Three of these gears share the motor's torque in the fastest stage of a nutrunner, each running between a 14-tooth sun and a fixed 64-tooth ring, both of module 0.7 and 25° pressure angle, on a pin at 13.65 mm radius. The pin is 6 mm thick and carries a caged needle set 6 × 9 × 10, and hardened washers 12 mm across stand 10 mm apart at the gear's two faces. At the spindle's 2,000 N m the motor gives 6.3 N m, which puts 430 N on each mesh, in either direction; the gear turns at about 8,100 rpm on its pin, in grease, and 450 are needed a year.

Centre distance and module fix the tooth count: 2 × 13.65 / 0.7 = 39, less the sun's 14, is 25. The same 25 fits the ring, since 64 - 25 is also 39. That makes the gear 18.9 mm across.

It is 9.8 mm wide, so it floats by 0.2 mm between the washers. The load per width and module is 430 / (9.8 × 0.7) = 63 MPa, moderate for case-hardened teeth even though each tooth is bent both ways in every turn.

The needles run directly in the bore, which saves an outer ring. That asks for a hard, ground race of 9.02 mm. The rim between race and tooth root is 3.4 mm, about twice the tooth's depth, so it stays round under load.

16MnCr5 gives a hard skin for teeth and race over a tough core. The blank is turned from bar, hobbed, case-hardened, and the race ground last.

The model, in CadQuery:

```python
"""First planet."""

from math import acos, cos, degrees, pi, radians, sin, tan
import cadquery as cq

END_FLOAT = 0.2
RACE_PLAY = 0.02
PRESSURE = 25

module = 0.7
count = 25
backlash = 0.05
face = 10
needles = 9  # outside of the caged set
edge = 0.3  # lead-in chamfer

tip = round(module * (count + 2), 1)
root = module * (count - 2.5)
base = module * count / 2 * cos(radians(PRESSURE))
race = needles + RACE_PLAY


def polar(r, angle):
    return r * cos(radians(angle)), r * sin(radians(angle))


def half(r):
    """Half the angle of a tooth at radius r."""
    pressure, roll = radians(PRESSURE), acos(min(base / r, 1))
    thick = pi / 2 - backlash / module
    return degrees(thick / count + tan(pressure) - pressure - tan(roll) + roll)


def tooth_space():
    """What the hob takes away."""
    turn = 180 / count
    low, high = root / 2, tip / 2 + 0.1 * module
    radii = [low, (low + high) / 2, high]
    left = [polar(r, 2 * turn - half(r)) for r in radii]
    right = [polar(r, half(r)) for r in radii]
    return (
        cq.Workplane("YZ")
        .moveTo(*left[0])
        .threePointArc(left[1], left[2])
        .threePointArc(polar(high, turn), right[2])
        .threePointArc(right[1], right[0])
        .close()
        .extrude(face)
    )


wheel = (
    cq.Workplane("YZ")
    .circle(tip / 2)
    .circle(race / 2)
    .extrude(face - END_FLOAT)
    .edges("%CIRCLE")
    .chamfer(edge)
)

space = tooth_space()
for k in range(count):
    wheel = wheel.cut(space.rotate((0, 0, 0), (1, 0, 0), 360 * k / count))

result = wheel
```
